- Lets a lineman change a 2 A fuse from outside a sealed switch tank, without releasing its SF6.
- Tank wall: stainless steel 304, 4 mm thick, with a 28.3 mm round hole. Datum: the wall's outer face and the hole's axis.
- Bought fuse holder: M20 × 1.5 shank, 16 mm long, with solder tags on its inner end, which must come out inside the tank. Its back is potted gas-tight.
- The holder's seat is a 30 mm hexagon with an O-ring in its face. The O-ring's groove runs from 22.2 to 27.8 mm diameter and needs a flat, smooth face all round.
- Gas pressure is at most 0.5 bar, which pushes with 0.05 N/mm² × π/4 × 28² ≈ 31 N. Tightening the holder loads the part more.
- Rain and sun outside, −30 to +55 °C, IP65.
- Quantity: 2,000 a year.

A 4 mm wall gives an M20 × 1.5 thread fewer than three turns and no machined face for the O-ring. A turned boss supplies both. It is stainless steel 304, like the wall, and is welded in gas-tight.

- **Spigot:** 28 mm across and 6 mm long. It centres the boss in the hole and stands 2 mm proud inside. Round the thread it is 4 mm thick, like the wall, so both sides of the weld take heat alike.
- **Length:** head and spigot give 14 mm of thread. The 16 mm shank comes out 2 mm beyond it, with its tags free.
- **Face:** the head is 34 mm across with a 2 mm edge radius, which leaves a flat of 30 mm. The O-ring's groove ends at 27.8 mm.
- **Open thread:** it is tapped right through, because the O-ring holds the gas. Tapping follows welding, which could distort a finished thread.

The model, in CadQuery:

```python
"""Fuse boss."""

import cadquery as cq

FUSE_BOSS = (34, 8)
FUSE_SPIGOT = (28, 6)
FUSE_THREAD = (20, 1.5)


def make_port_boss(outside, height, d, spigot):
    """Welded into the tank wall by its spigot, and tapped through for the fuse holder."""
    neck, reach = spigot
    return (
        cq.Workplane("XY")
        .circle(outside / 2)
        .extrude(height)
        .faces(">Z")
        .edges()
        .fillet(2)
        .faces("<Z")
        .workplane()
        .circle(neck / 2)
        .extrude(reach)
        .faces(">Z")
        .workplane()
        .hole(d)
    )


result = make_port_boss(*FUSE_BOSS, FUSE_THREAD[0], FUSE_SPIGOT)
```
